Please design the fitting that joins a tuning stand's post to its removable head.

- **Post:** a tube 30 mm across with a 26 mm bore. Its top end is the datum. The joint with the post is permanent.
- **Head:** a block 22 mm thick with a vertical 35.05 mm bore. Its underside must sit 12 mm above the datum. It lifts off for packing, and an M4 thumb screw pressing from the back at half its thickness keeps it from turning.
- **Load:** the head carries 77 N, 252 mm in front of the post's axis.

The stand is used indoors. One per stand, 3,000 a year.

Everything here is round and on one axis, so it is a plain turned piece in 6061-T6.

From the bottom, a 25.9 mm plug goes 20 mm into the tube, with 0.1 mm for glue. A 38 mm collar, 12 mm high, rests on the tube and sets the head's height. Above it a 35 mm spigot fills the block's 22 mm with 0.05 mm of play, so the head hardly rocks. Its top edge is chamfered 0.8 mm to help the block on.

A 21 mm bore from below takes out weight and stops 3 mm under the spigot's top. The plug is then the weakest section, at 968 mm³. The moment of 77 × 252 = 19.4 N m gives 20 MPa there.

A stud 9 mm across and 18 mm high stands on top. The whole piece is anodised.

The part in OpenSCAD (millimetres):

```openscad
// Post spigot. z runs up from the head's underside; the post's top end, the brief's datum, is at z = -12.

$fn = 96;

BOND = 0.1;  // glue line, on the diameter
BLOCK_H = 22;
POST_D = 35;
MAST_D = 30;
MAST_WALL = 2;
SPIGOT_COLLAR_D = 38;
SPIGOT_COLLAR_H = 12;
SPIGOT_IN = 20;
SPIGOT_STUD = [9, 18];  // diameter, length
BORE_D = 21;
BORE_ROOF = 3;

STUD_CHAMFER = 1.5;
COLLAR_CHAMFER = 2;
EDGE_CHAMFER = 0.8;

MAST_PLUG = MAST_D - 2 * MAST_WALL - BOND;
STUD_TOP = BLOCK_H + SPIGOT_STUD[1];
PLUG_END = -SPIGOT_COLLAR_H - SPIGOT_IN;

// A turned piece's half section, as (diameter, z) points.
SPIGOT = [
    [0, STUD_TOP],
    [SPIGOT_STUD[0] - 2 * STUD_CHAMFER, STUD_TOP],
    [SPIGOT_STUD[0], STUD_TOP - STUD_CHAMFER],
    [SPIGOT_STUD[0], BLOCK_H],
    [POST_D - 2 * EDGE_CHAMFER, BLOCK_H],
    [POST_D, BLOCK_H - EDGE_CHAMFER],
    [POST_D, 0],
    [SPIGOT_COLLAR_D, 0],
    [SPIGOT_COLLAR_D, -SPIGOT_COLLAR_H + COLLAR_CHAMFER],
    [SPIGOT_COLLAR_D - 2 * COLLAR_CHAMFER, -SPIGOT_COLLAR_H],
    [MAST_PLUG, -SPIGOT_COLLAR_H],
    [MAST_PLUG, PLUG_END + EDGE_CHAMFER],
    [MAST_PLUG - 2 * EDGE_CHAMFER, PLUG_END],
    [BORE_D, PLUG_END],
    [BORE_D, BLOCK_H - BORE_ROOF],
    [0, BLOCK_H - BORE_ROOF],
];

module turned(points) {
    rotate_extrude()
        polygon([for (p = points) [p[0] / 2, p[1]]]);
}

turned(SPIGOT);
```
